In the mower's battery thirty upright cells stand between the floor of a plastic box and a circuit board. The cells, with the thin metal strips welded to their ends, must not rattle, and their length varies a little. One piece goes below them and one above; the same part should serve for both.

Each gap is 3 mm high when the lid is closed. The board measures 90 × 108 mm, the box 101 × 121 mm inside. From the board's centre, two temperature sensors look at the cells at (-20, 21) and (-20, -24) mm, and must not be covered.

The piece touches live strips on one side and the board or the box's floor on the other, so it has to insulate. 200,000 a year.

Foam does all three jobs: it insulates, it takes up differences in length, and it keeps a light push on the cells. It is die-cut from sheet, which needs only a simple knife. Plain foam would feed a fire from a failed lithium cell, so the sheet is a flame-retardant grade, UL 94 HF-1, which goes out by itself soon after a small flame is taken away.

The sheet is 4 mm thick and the gap 3 mm, so it is squeezed by a quarter. That leaves spring in it for a short cell. The load on the board depends on the foam: over some 9,500 mm², one that gives 5 kPa at this squeeze pushes with 47 N, and a firm one of 50 kPa with 470 N, which would bow the board between the four posts of the lid that hold it. So the sheet is a soft grade, of about 5 kPa at a quarter's squeeze. Flame-retardant polyurethane foams come as soft as that.

The outline is the board's, 90 × 108 mm, with 5 mm corners. It supports the board right to its edges and lies well inside the box. As the box's walls don't locate it, the sheet is self-adhesive, which keeps the holes at the sensors. Two 12 mm holes let the sensors feel the cells. The lower piece doesn't need them, but with them one blank serves in both places.

The model, in CadQuery, has the pad's shape, and its first line names the sheet:

```python
"""Cell pad, die-cut from self-adhesive flame-retardant foam: UL 94 HF-1, about 5 kPa at a quarter's squeeze."""

import cadquery as cq

BMS_SIZE = (90, 108)
THERMISTORS = [(-20, 21), (-20, -24)]

PAD_FREE, PAD_HOLES = 4, [(x, y, 12) for x, y in THERMISTORS]  # squeezed by a quarter; the thermistors feel the cells through the holes


def make_cell_pad():
    pad = cq.Workplane("XY").rect(*BMS_SIZE).extrude(PAD_FREE).edges("|Z").fillet(5)
    for x, y, d in PAD_HOLES:
        pad = pad.cut(cq.Workplane("XY").center(x, y).circle(d / 2).extrude(PAD_FREE))
    return pad


result = make_cell_pad()
```
